- Limits how far a hoist's screw brake can open: the brake gear must stop 18 degrees after the shut position, within 3 degrees.
- The shut position is known only once the brake is assembled, so the stop is set then.
- Datum: the shoulder on the shaft, heights outward. The shaft has a 13.2 mm neck to 10 mm, then a serration to 20 mm: 29 teeth, module 0.5, 15.5 mm over the tips. An M10 thread follows, with a 30 mm washer and a nut.
- The brake gear turns on the shaft's three-start thread. Its recess has 23 mm radius, from -2 to 11 mm. A lug 10 mm wide stands in it, from 13.5 mm radius outward, with 3.2 mm fillets where it meets the recess wall.
- Above the recess, a handwheel leaves a 24 mm bore, up to 19 mm. Opening the brake lifts the gear and the wheel by 0.6 mm.
- Worst load: 130 N·m, when the lever is pulled hard against a jammed hook.
- 6,000 a year.

One outline with a serrated hole, on two levels, is a natural powder-metal part: sintered steel, pressed along the shaft and blackened. The serration needs no cutting.

The lower level is 9 mm thick and works in the recess. It is a 26 mm disc, inside the lug's 13.5 mm radius, with one lobe that reaches out to meet the lug. The lobe's flank is flat and parallel to the lug's side, so they meet face to face. At 130 N·m the force is about 8.5 kN on some 49 mm², or 173 MPa.

The upper level is a 22 mm hub that passes through the handwheel. It ends 21 mm above the shoulder, 1 mm beyond the serration, so the nut clamps the cam and not the shaft's teeth.

Twenty-nine grooves give steps of 12.4 degrees. The three thread starts refine this to 4.1 degrees, so the stop is at most 2.1 degrees out.

The part in CadQuery (millimetres):

```python
"""Stop cam. The shaft's shoulder is at z = 73, and z runs outward."""

import math

import cadquery as cq

THREAD_Z = (51, 73)
RELEASE = 18
CAM_T = 9
CAM_HUB = 22
CAM_TOP = 94
SERRATION = (0.5, 29, 0, 15.5)
CAM_BORE = 13.7
LUG_W = 10


def turned(point, angle):
    x, y = point
    a = math.radians(angle)
    return x * math.cos(a) - y * math.sin(a), x * math.sin(a) + y * math.cos(a)


def outline(corners, z, height):
    """A plate through corners (x, y, radius)."""
    plate = cq.Workplane("XY", origin=(0, 0, z)).polyline([(x, y) for x, y, _ in corners]).close().extrude(height)
    for x, y, radius in corners:
        plate = plate.edges(cq.selectors.NearestToPointSelector((x, y, z + height / 2))).fillet(radius)
    return plate


def cam_plate():
    lug = outline(
        [(0, LUG_W / 2 + 0.02, 1), (19, LUG_W / 2 + 0.02, 1), (19, 11, 3), (12, 17, 3), (0, 13, 1)],
        THREAD_Z[1],
        CAM_T,
    ).rotate((0, 0, 0), (0, 0, 1), RELEASE)
    return cq.Workplane("XY", origin=(0, 0, THREAD_Z[1])).circle(CAM_HUB / 2 + 2).extrude(CAM_T).union(lug)


def cam_hole():
    """Straight-sided grooves round the shaft's serration."""
    groove = [(CAM_BORE / 2, -0.56), (SERRATION[3] / 2 + 0.15, -0.23), (SERRATION[3] / 2 + 0.15, 0.23), (CAM_BORE / 2, 0.56)]
    corners = [turned(corner, 360 * k / SERRATION[1]) for k in range(SERRATION[1]) for corner in groove]
    return cq.Workplane("XY").polyline(corners).close().extrude(CAM_TOP)


hub = cq.Workplane("XY", origin=(0, 0, THREAD_Z[1])).circle(CAM_HUB / 2).extrude(CAM_TOP - THREAD_Z[1])
cam = cam_plate().union(hub).cut(cam_hole())

result = cam
```
